This is the adjustable presser of a hold-down clamp, made 6,000 times a year. It stands upright in a 10.4 mm slot of a bar 20 mm deep, clamped by an M10 nut, 8.4 mm high, and a 2 mm washer on each side. Its height must be adjustable by at least 20 mm. A rubber foot, 21 mm high and 22 mm across at its widest, is moulded round its lower end, with 3 mm of rubber beneath the steel. The foot must not pull off, and the work pushes up on it with as much as 3,400 N.

This is in effect a bolt with a special head, so it is made like one: headed from 23MnB4 wire, thread rolled, tempered and zinc plated. On an M10 thread the load gives 3,400 / 58 = 59 MPa.

The head lies inside the rubber. It is 15 mm across, which spreads the load over the thin pad and gives the foot a shoulder to hold by. Its edges are rounded by 1.5 mm so that they don't cut the rubber.

Bar, washers and nuts take 20 + 4 + 16.8 = 40.8 mm, and adjustment another 20 mm. The rubber hides 13.5 mm above the shoulder. That makes 74.3 mm, and the shank is 77.5 mm long. Its first 8.5 mm stay at the 9 mm blank diameter, since the thread needn't run up to the head.

The part in CadQuery (millimetres):

```python
"""Spindle."""

import cadquery as cq

SPINDLE_D = 10
SPINDLE_LENGTH = 77.5
SPINDLE_POINT = 0.5
SPINDLE_BLANK, SPINDLE_NECK, SPINDLE_HEAD, SPINDLE_HEAD_HEIGHT, SPINDLE_HEAD_EDGE = 9, 8.5, 15, 4.5, 1.5  # inside the rubber foot


blank, thread, head = SPINDLE_BLANK / 2, SPINDLE_D / 2, SPINDLE_HEAD / 2
section = [(0, -SPINDLE_HEAD_HEIGHT), (head, -SPINDLE_HEAD_HEIGHT), (head, 0), (blank, 0), (blank, SPINDLE_NECK),
           (thread, SPINDLE_NECK), (thread, SPINDLE_LENGTH - SPINDLE_POINT), (thread - SPINDLE_POINT, SPINDLE_LENGTH), (0, SPINDLE_LENGTH)]
spindle = (
    cq.Workplane("XZ")
    .polyline(section)
    .close()
    .revolve(360, (0, 0, 0), (0, 1, 0))
    .edges("%CIRCLE")
    .filter(lambda e: e.radius() > thread + 1)
    .fillet(SPINDLE_HEAD_EDGE)
)

result = spindle
```
